This is the front of a gas barbecue's body. It carries two gas valves and their knobs, and props up the front of the frame that holds the firebox.

From the middle of the front face, at shelf-top level:

- Valves at x = ±70, 116 mm down: 8 mm stems, M4 screws 17 mm above and below each stem, knobs 61 mm across. Each knob needs a fixed mark to be read against.
- Side panels: inner faces at x = ±249, screwed on with 4.2 mm tapping screws 14 mm behind the face, 52 and 87 mm down.
- A 25 mm square frame tube with 3 mm corners runs across, 9.5 to 34.5 mm behind the face, its underside 29.5 mm down. It puts up to 200 N on each end.
- Supports below: M6 bolts at x = ±88, 25 mm behind the face, 158 mm down.
- A ledge on the front, 57 mm deep and 40 mm high, held by 4.2 mm tapping screws from inside at x = 0 and ±200, 12 mm down. People may lean on it with 250 N.

Outdoors; 4,000 a year.

Every neighbour meets this part on a flat face, so one folded sheet does the whole job: 1 mm DC01 steel, laser cut, bent and powder coated.

The bottom edge turns back 46 mm as a sill for the M6 bolts. The sides turn back 24 mm against the side panels, with pilot holes for their screws. These side flanges stop exactly 29.5 mm down, so the tube stands on their top edges. Less its rounded corner, it bears on 11.5 mm of each: 200 N / 11.5 mm² = 17 MPa.

The stems pass through 18 mm holes, which leave room for the valves to be lined up by their own screws. A 3 mm hole, 36 mm above each stem, is one mark. The knob's edge is at 30.5 mm, so the knob does not cover the mark, but the ledge hides it from a cook who stands close. The mark is 40 mm below the underside of a ledge 57 mm deep, so eyes 0.7 m above it see it only from 0.7 × 57 / 40 = 1.0 m away, too far to reach the knob. As drawn, the knobs cannot be read in use, so the ledge's designer is asked for a second mark, which the ledge must have before this is made: a black line etched on the ledge's front above each stem, at x = ±70, 2 mm wide and 15 mm high from the lower edge. The knob's face stands 59 mm out, 2 mm ahead of the ledge, so a cook at the knobs sees it and the line together. The hole stays for anyone who stands back or stoops.

The weak point is the ledge. A 250 N lean is estimated to leave about 0.8 mm of set in this thin sheet, and that must be tried on the first sample.

CAD program (OpenSCAD, mm):

```openscad
// Control panel. The origin is level with the shelf tops, 250 mm behind the middle of the front face; -Y is forward and Z is up.

$fn = 96;

SIDES = [1, -1];
PILOT = 3.2;
CLEAR4 = 4.5;
CLEAR6 = 6.6;
BODY = 500;
BODY_H = 158;
PANEL_T = 1;
HALF = BODY / 2;
ARM_Z = -17;
TUBE = 25;
FRAME_TOP = ARM_Z + TUBE / 2;
FOOT_Y = 225;
POST_D = 42;
BODY_BOLT_X = 88;
LIP_Y = FOOT_Y - POST_D / 2;
KNOB_X = 70;
KNOB_Z = -116;
STEM_D = 8;
VALVE_SCREW = 17;
INDEX_UP = 36;
EPS = 0.01;

VALVES = [for (s = SIDES) [s * KNOB_X, KNOB_Z]];
BODY_BOLTS = [for (s = SIDES) [s * BODY_BOLT_X, -FOOT_Y]];
CORNER_SCREWS = [for (z = [-87, -52]) [-(HALF - 14), z]];
FRONT_SCREWS = [for (x = [-200, 0, 200]) [x, -12]];
VALVE_SCREWS = [for (v = VALVES, s = SIDES) v + [0, s * VALVE_SCREW]];

// A square flange, its height measured outside. It stands out along +X and rises along +Y.
module flange(width, t, height) {
    step = 360 / $fn;
    linear_extrude(width, center = true)
        polygon(concat(
            [[-EPS, 0]],
            [for (a = [-90 : step : 0]) [2 * t * cos(a), 2 * t + 2 * t * sin(a)]],
            [[2 * t, height], [t, height]],
            [for (a = [0 : -step : -90]) [t * cos(a), 2 * t + t * sin(a)]],
            [[-EPS, t]]
        ));
}

// The front of the body up to 4 mm below the shelf tops, with its sill and side flanges.
module end_panel() {
    t = PANEL_T;
    x = HALF - 3 * t;
    bottom = 2 * t - BODY_H;
    difference() {
        union() {
            translate([-x, -HALF, bottom])
                cube([2 * x, t, BODY_H - 2 * t - 4]);
            translate([0, -HALF, bottom])
                rotate([0, 90, 0])
                    flange(BODY - 52, t, HALF - LIP_Y);
            for (s = SIDES)
                translate([s * x, -HALF, FRAME_TOP - TUBE - 62])
                    rotate([0, s > 0 ? 0 : 180, 0])
                        flange(124, t, 24); // the frame rests on it
        }
        for (p = BODY_BOLTS)
            translate([p[0], p[1], -BODY_H - EPS])
                cylinder(h = t + 2 * EPS, d = CLEAR6 + 1);
        for (p = CORNER_SCREWS)
            translate([0, p[0], p[1]])
                rotate([0, 90, 0])
                    cylinder(h = BODY, d = PILOT, center = true);
    }
}

// Holes through the front face, at [x, z].
module front_holes(points, d) {
    for (p = points)
        translate([p[0], -HALF - EPS, p[1]])
            rotate([-90, 0, 0])
                cylinder(h = PANEL_T + 2 * EPS, d = d);
}

difference() {
    end_panel();
    front_holes(VALVES, STEM_D + 10);
    front_holes([for (v = VALVES) v + [0, INDEX_UP]], 3);
    front_holes(concat(VALVE_SCREWS, FRONT_SCREWS), CLEAR4);
}
```
